- Closes the rear of a servo motor over its encoder and carries the encoder's cable socket. Datum: the joint face, on the shaft's axis.
- Rear shield: a 79.9 mm register reaches 5 mm into the cover, with an O-ring in its groove. Four M4 x 14 screws on a 93 mm circle, 33 degrees from the horizontal and every 90 degrees on, enter 7 mm of thread.
- Encoder: 44 mm across, with ears to 65 mm; its plug ends 25.2 mm behind the joint. Leads loop round it out to 35 mm radius.
- Socket: 26 mm square foot, 48.7 mm above the axis, 15 mm to the side and 13.5 mm behind the joint. Four M3 x 8 screws 19.5 mm apart; eight leads pass; its O-ring is 21 mm outside.
- Room: 90 mm square except under the socket, 34 mm long.
- Motor's mounting bolts: four M6 on a 100 mm circle, at 45 degrees to the horizontal; they and their key pass along the cover's corners from behind.
- IP65; only handling loads.
- 20,000 a year.

Nothing is centred by this cover, so it only has to seal and to hold a socket. Die-cast A380 gives the bowed shell, the socket's pad and the lead opening in one shot. The joint is then bored to 80 mm for the O-ring, and the pad is milled flat at 48.7 mm, drilled and tapped.

The cover is 34 mm long with a 3 mm end wall, which leaves about 6 mm behind the encoder's plug. The room inside starts at 39.5 mm radius and tapers by 1.2 degrees, so the looped leads lie free. A side core forms the 17 mm way under the socket, inside the 21 mm O-ring.

The M4 heads sit in corner notches 7 mm behind the joint, so a 14 mm screw has its 7 mm of thread. The other three free corners are cored from the joint, and the one under the socket from both ends, because solid corners of that size would cast porous. The gate is on the joint face and is turned away.

CAD program (CadQuery, mm):

```python
"""Encoder cover."""

import math
import cadquery as cq

FRAME = 90
FACE = 88                        # the width at which the corners lie on CORNER_D; they move in and out with the sides
SIDE_BOW, TOP_BOW = 216, 356     # flanks, top and underside are arcs about centres this far beyond the shaft
CORNER_D = 114.5
EDGE_R = 1
CHANNEL_R = 5.2
CHANNEL_FLARE = 2
COVER_Z = 167
END_Z = 201
STOCK, LEAD = 0.5, 0.5           # machining stock on castings; lead-in chamfers
BOLT_R = 50
TIE_R = 46.5
TIE_ANGLE = 57
REGISTER_L = 5
REAR_REGISTER_D = 80
SHOULDER_CORE_R = 46.15
SHOULDER_CORE_ANGLE = 32.4
COVER_INSET, COVER_END_INSET, COVER_EDGE, COVER_WALL = 0.4, 1.1, 1.2, 3
PAD_CORE, PAD_CORE_D = (24.5, 37.3), 5
COVER_NOTCH_W, COVER_SEAT, COVER_ANGLE = 8, 7, 90 - TIE_ANGLE
SOCKET_W = 26
SOCKET_SCREWS = 19.5
ENCODER_SOCKET = (15, 48.7, 180.5)
ENCODER_WAY_D = 17
PITCH = {3: 0.5, 4: 0.7, 5: 0.8, 6: 1}
CLEARANCE = {3: 3.4, 4: 4.5, 5: 5.5}
SOCKET_THREAD = 5.5


def polar(r, angle):
    return r * math.cos(math.radians(angle)), r * math.sin(math.radians(angle))


def tan(angle):
    return math.tan(math.radians(angle))


def socket_screws(socket):
    """x and z of a socket's four screws."""
    return [(socket[0] + i * SOCKET_SCREWS / 2, socket[2] + j * SOCKET_SCREWS / 2) for i, j in ((-1, -1), (1, -1), (1, 1), (-1, 1))]


def drill_depth(d, thread):
    return thread + 3 * PITCH[d]


def turned(*points, plane="XZ"):
    """A half section of (radius, height) corners, revolved about the plane's own y."""
    return cq.Workplane(plane).polyline(points).close().revolve(360, (0, 0, 0), (0, 1, 0))


def bowed_square(across):
    sketch = cq.Sketch().circle(CORNER_D / 2 + (across - FACE) / 2)
    for k, bow in enumerate(2 * (SIDE_BOW, TOP_BOW)):
        sketch = sketch.push([polar(bow, 90 * k)]).circle(bow + across / 2, mode="i").reset()
    return sketch


def body_outline(across, channel, z):
    """The bowed square, less a flared channel behind each mounting hole."""
    flank = 45 + CHANNEL_FLARE
    root = BOLT_R - channel / math.sin(math.radians(flank))
    reach, side = polar(30, flank)
    groove = (
        cq.Sketch()
        .polygon([(root + reach, -side), (root + reach, side), (root, 0), (root + reach, -side)])
        .vertices("<X")
        .fillet(channel)
        .reset()
    )
    sketch = bowed_square(across)
    for k in range(4):
        sketch = sketch.face(groove, angle=45 + 90 * k, mode="s")
    face = sketch.clean().reset().faces().val()
    corners = sorted(face.Vertices(), key=lambda v: v.Center().Length)[-8:]
    return face.fillet2D(EDGE_R, corners).outerWire().moved(cq.Location((0, 0, z)))


def drafted_block(x, y, width, length, radius, start, end):
    """An upright block with rounded corners that narrows by 1 degree a side from start to end."""
    tip = radius - abs(end - start) * tan(1)
    rims = [
        cq.Workplane("XY", origin=(x, y, z)).rect(width - 2 * radius, length - 2 * radius).offset2D(r).val()
        for r, z in ((radius, start), (tip, end))
    ]
    return cq.Workplane(obj=cq.Solid.makeLoft(rims, True))


def shoulder_notches(angle, width, start, end):
    """Four notches for screw heads that take away the shoulder beside each channel."""
    x, y = (v + width / 2 for v in polar(TIE_R, angle))
    notch = drafted_block(x, y, 2 * width, 2 * width, width / 2, start, end)
    return [notch.rotate((0, 0, 0), (0, 0, 1), 90 * k) for k in range(4)]


def tapped(d, thread):
    """A tapped hole that runs down from y = 0 and ends in the drill's point."""
    core, depth = (d - PITCH[d]) / 2, drill_depth(d, thread)
    return turned((0, 0), (d / 2, 0), (d / 2, -thread), (core, -thread), (core, -depth), (0, -depth - core / tan(70)), plane="XY")


COVER_L = END_Z - COVER_Z


def cover_room():
    room, floor = REAR_REGISTER_D / 2 - STOCK, COVER_L - COVER_WALL
    return turned((0, -STOCK), (room, -STOCK), (room - floor * tan(1.2), floor), (0, floor)).edges(">Z").fillet(2)


def cover_pins():
    """They core the shoulders that carry no screw; the one under the socket is short."""
    length = COVER_L - COVER_WALL - 1 + STOCK
    places = [polar(SHOULDER_CORE_R - 0.7, 90 - SHOULDER_CORE_ANGLE + 90 * k) for k in (1, 2, 3)]
    long = [cq.Solid.makeCone(6.6 / 2, 4.4 / 2, length, cq.Vector(px, py, -STOCK), cq.Vector(0, 0, 1)) for px, py in places]
    return [*long, pad_core(-STOCK, 6.5)]


def pad_core(start, end):
    length = abs(end - start)
    return cq.Solid.makeCone(
        PAD_CORE_D / 2, PAD_CORE_D / 2 - length * tan(3), length, cq.Vector(*PAD_CORE, start), cq.Vector(0, 0, end - start)
    )


def cover_well(above=3):
    """The side core that forms the way for the encoder's leads."""
    x, top, z = ENCODER_SOCKET
    return cq.Solid.makeCone(
        ENCODER_WAY_D / 2 + above * tan(2),
        ENCODER_WAY_D / 2 - 20 * tan(2),
        above + 20,
        cq.Vector(x, top + above, z - COVER_Z),
        cq.Vector(0, -1, 0),
    )


def cover_casting():
    """The encoder cover as cast."""
    x, top, z = ENCODER_SOCKET
    insets = ((COVER_INSET, -STOCK), (COVER_END_INSET, COVER_L - COVER_EDGE), (COVER_END_INSET + COVER_EDGE, COVER_L))
    outlines = [body_outline(FRAME - 2 * inset, CHANNEL_R + inset, at) for inset, at in insets]
    pad_top = z - COVER_Z + SOCKET_W / 2 + STOCK
    pad = drafted_block(x - 0.3, top + STOCK + 0.5 - 12 / 2, SOCKET_W + 0.6, 12, 1, -STOCK, pad_top)
    casting = cq.Workplane(obj=cq.Solid.makeLoft(outlines, True)).union(pad)
    for notch in shoulder_notches(COVER_ANGLE, COVER_NOTCH_W + 1, COVER_L, COVER_SEAT):
        casting = casting.cut(notch)
    for core in (cover_room(), *cover_pins(), pad_core(COVER_L, COVER_L - 13), cover_well()):
        casting = casting.cut(core)
    return casting


x, top, z = ENCODER_SOCKET
seat = REAR_REGISTER_D / 2
part = cover_casting().cut(
    turned((0, -5), (CORNER_D, -5), (CORNER_D, 0), (seat + LEAD, 0), (seat, 2 * LEAD), (seat, REGISTER_L + LEAD), (0, REGISTER_L + LEAD))
)
part = part.cut(
    cq.Workplane("XY")
    .pushPoints([polar(TIE_R, COVER_ANGLE + 90 * k) for k in range(4)])
    .circle(CLEARANCE[4] / 2)
    .extrude(COVER_SEAT + 1, both=True)
)
part = part.cut(cq.Workplane("XY").box(2 * SOCKET_W, 3, 2 * SOCKET_W).translate((x, top + 3 / 2, z - COVER_Z)))
for sx, sz in socket_screws(ENCODER_SOCKET):
    part = part.cut(tapped(3, SOCKET_THREAD).translate((sx, top, sz - COVER_Z)))

result = part
```
